- Props up the middle of a circuit board while parts are pressed onto it from above.
- Stands on a lifting table: flat nickel-plated steel, 334 x 304 mm. The table's top is Z = 0.
- The board's edges rest on strips whose tops are at Z = 65, and its middle must be held at the same height.
- Operators move the pins for every new board, anywhere on the table, without tools.
- Parts on the board's underside hang down by up to 20 mm and stand close together.
- Load: at worst one pin takes the table's whole lifting force, 250 N. The table moves at 50 mm/s.
- Clean, dry room.
- 450 a year.

Because the pin has to stand anywhere on plain steel, it holds by a magnet. A pocket in its foot, 10.1 mm across and 3 mm deep, takes a 10 x 3 mm disc glued in flush. The foot is 16 mm across, enough to stand steadily and to grip with two fingers.

The upper 30 mm is slimmer, 9 mm across, and passes between parts that hang 20 mm down. Its last 8 mm taper to a 3 mm flat, which finds a bare spot on a crowded board. With 250 N on that flat the pressure is 250 / 7.1 = 35 MPa, well within 6061-T6.

Aluminium keeps the pin to about 22 g, so the magnet has little to hold. It is turned from bright bar. The length is 65 mm, to match the edge strips.

The model, in CadQuery:

```python
"""Support pin."""

import cadquery as cq

DECK_Z = 730
LONG_STROKE = 25
RAIL_Z = (804, 880.2)
GUIDE_T = 4
KEEPER_Z = RAIL_Z[1] + GUIDE_T
SUPPORT_LIFT_HIGH = 56
TABLE_T = 8
TABLE_Z = DECK_Z + SUPPORT_LIFT_HIGH + TABLE_T
PIN_H = KEEPER_Z - 0.2 - TABLE_Z - LONG_STROKE
PIN_D, PIN_NECK, MAGNET = 16, 30, (10, 3)

pin = (
    cq.Workplane("XZ")
    .polyline([
        (0, 0),
        (PIN_D / 2 - 0.3, 0),
        (PIN_D / 2, 0.3),
        (PIN_D / 2, PIN_H - PIN_NECK - 4),
        (4.5, PIN_H - PIN_NECK),
        (4.5, PIN_H - 8),
        (1.5, PIN_H),
        (0, PIN_H),
    ])
    .close()
    .revolve(360, (0, 0, 0), (0, 1, 0))
    .faces("<Z")
    .workplane(origin=(0, 0, 0))
    .hole(MAGNET[0] + 0.1, MAGNET[1])
)

result = pin
```
